An optical encoder on the back of a servo motor needs a carrier for its lamp and its circuit board. It stands on a machined face with a 33 mm round pilot, 2 mm high, and three M2.5 threads on a 59 mm circle at 90°, 210° and 330°. Measured from that face, a 46 mm glass disc turns between 7.5 and 8.5 mm, and the board's near side must lie at 11.5 mm, held by 2.2 mm tapping screws on a 52.4 mm circle at 30°, 150° and 270°. The lamp is a 4.7 mm can, 4.5 mm long, that shines rearward at 0° and a radius of 20 mm, starting 2.4 mm from the face; its two pins, 0.45 mm thick and 2.54 mm apart, bend outward and run back to the board at a radius of 26.6 mm. Free space: 68 mm across. The motor gets hot, and the board must not shift; 20,000 a year.

Heat and a sensor that must stay put call for a stiff plastic that hardly creeps: PPS with 40 % glass, injection moulded.

The base is a ring with a wall about 1.5 mm thick. It is bored 33.2 mm for the pilot, and its inside stands 1.1 mm off the disc. Three ears take the M2.5 screws.

Three posts of 4.8 mm carry the board at 11.5 mm and still pass the disc by about 0.8 mm. This PPS is brittle, so the pilot holes are a wide 1.95 mm for a 2.2 mm screw, 7.5 mm deep. Short cores from below keep the posts' feet from being solid.

The lamp stands in a socket with about 0.1 mm of room round it. A channel 3.4 mm wide runs under it and out through the wall for the pins, and the can rests on the ledges beside the channel. The upright faces lean for the mould, the outer wall by 1°.

The part in FreeCAD (millimetres):

```python
"""Encoder base. Its foot lies on the machined face (z = 0), and it rises rearward, toward -z, to carry the LED and the board."""

import math
import FreeCAD as App
import Part
from FreeCAD import Vector

REAR_HUB_D = 33
BASE_PCD = 59
BASE_ANGLE = 90
BASE_ID, BASE_D, BASE_T, BASE_H, BASE_DRAFT, BASE_HOLE = REAR_HUB_D + 0.2, 51, 1.5, 11.5, 1, 2.9
POST_PCD, POST_ANGLE, POST_D, POST_HOLE, POST_HOLE_L = 52.4, 30, 4.8, 1.95, 7.5  # a wide pilot for the board's screws, as glass-filled PPS is brittle
TRACK_R = 20
LED_D = 4.7
LED_AT = -2.4
CHANNEL_W, CHANNEL_FLOOR, LED_SOCKET_H = 3.4, 0.8, 5.5


def polar(radius, angle):
    return radius * math.cos(math.radians(angle)), radius * math.sin(math.radians(angle))


def circle_of(pcd, count, angle):
    return [polar(pcd / 2, angle + 360 * k / count) for k in range(count)]


def slope(angle):
    return math.tan(math.radians(angle))


def rectangle(x1, x2, width, z):
    """A rectangular wire at height z, centred on the x axis."""
    y = width / 2
    return Part.makePolygon([Vector(x1, -y, z), Vector(x2, -y, z), Vector(x2, y, z), Vector(x1, y, z), Vector(x1, -y, z)])


def rounded_rectangle(length, width, radius, z):
    """A rectangular wire with round corners at height z, centred on the z axis."""
    x, y = length / 2 - radius, width / 2 - radius
    centres = [(x, y), (-x, y), (-x, -y), (x, -y)]
    arcs = [Part.makeCircle(radius, Vector(cx, cy, z), Vector(0, 0, 1), 90 * k, 90 * k + 90) for k, (cx, cy) in enumerate(centres)]
    edges = []
    for arc, following in zip(arcs, arcs[1:] + arcs[:1]):
        edges += [arc, Part.makeLine(arc.Vertexes[-1].Point, following.Vertexes[0].Point)]
    return Part.Wire(edges)


def core_pins(places, z, length, root, tip):
    """Tapered pins, from z upward, or downward if the length is negative."""
    return [Part.makeCone(root / 2, tip / 2, abs(length), Vector(x, y, z), Vector(0, 0, math.copysign(1, length))) for x, y in places]


BASE_SCREWS = circle_of(BASE_PCD, 3, BASE_ANGLE)
POSTS = circle_of(POST_PCD, 3, POST_ANGLE)

inner, lean = BASE_D / 2 - BASE_T, BASE_H * slope(BASE_DRAFT)
base = Part.makeCone(BASE_D / 2, BASE_D / 2 + lean, BASE_H, Vector(0, 0, -BASE_H))

# ears
draft = BASE_T * slope(BASE_DRAFT)
ear = Part.makeLoft([rounded_rectangle(9, 10, 2, 0), rounded_rectangle(9 - 2 * draft, 10 - 2 * draft, 2 - draft, -BASE_T)], True, True)
ear.translate(Vector(BASE_PCD / 2 - 1.5, 0, 0))
base = base.fuse([ear.rotated(Vector(0, 0, 0), Vector(0, 0, 1), BASE_ANGLE + 120 * k) for k in range(3)]).removeSplitter()

# hollow behind the foot, and the bore through it
hollow = Part.makeCone(inner + lean, inner, BASE_H - BASE_T, Vector(0, 0, -BASE_H))
hollow = hollow.makeFillet(0.5, [e for e in hollow.Edges if e.BoundBox.ZMin > -BASE_T - 0.1])
base = base.cut(hollow)
base = base.cut(Part.makeCone(BASE_ID / 2 + 0.03, BASE_ID / 2, BASE_T, Vector(0, 0, -BASE_T)))

base = base.cut(core_pins(BASE_SCREWS, 0, -BASE_T, BASE_HOLE, BASE_HOLE + 0.05))
base = base.fuse([Part.makeCone(POST_D / 2, POST_D / 2 + 0.1, BASE_H, Vector(x, y, -BASE_H)) for x, y in POSTS]).removeSplitter()
base = base.cut([Part.makeCone(POST_HOLE / 2, POST_HOLE / 2 - 0.06, POST_HOLE_L, Vector(x, y, -BASE_H)) for x, y in POSTS])
base = base.cut(core_pins(POSTS, 0, POST_HOLE_L + BASE_T - BASE_H, POST_D - 2.2, POST_D - 2.5))

# the LED's socket
base = base.fuse(Part.makeCone(LED_D / 2 + 1.02, LED_D / 2 + 1.12, LED_SOCKET_H, Vector(TRACK_R, 0, -LED_SOCKET_H))).removeSplitter()
base = base.cut(Part.makeCone(LED_D / 2 + 0.14, LED_D / 2 + 0.1, 4, Vector(TRACK_R, 0, LED_AT - 4)))

# channel for its pins, out through the wall; the can stands on the ledges beside it
channel = Part.makeLoft([
    rectangle(TRACK_R - 1, TRACK_R + 9, CHANNEL_W, -CHANNEL_FLOOR),
    rectangle(TRACK_R - 1 - lean, TRACK_R + 9 + lean, CHANNEL_W + 2 * lean, -CHANNEL_FLOOR - BASE_H),
], True, True)
base = base.cut(channel)

result = base.removeSplitter()
Part.show(result)
```
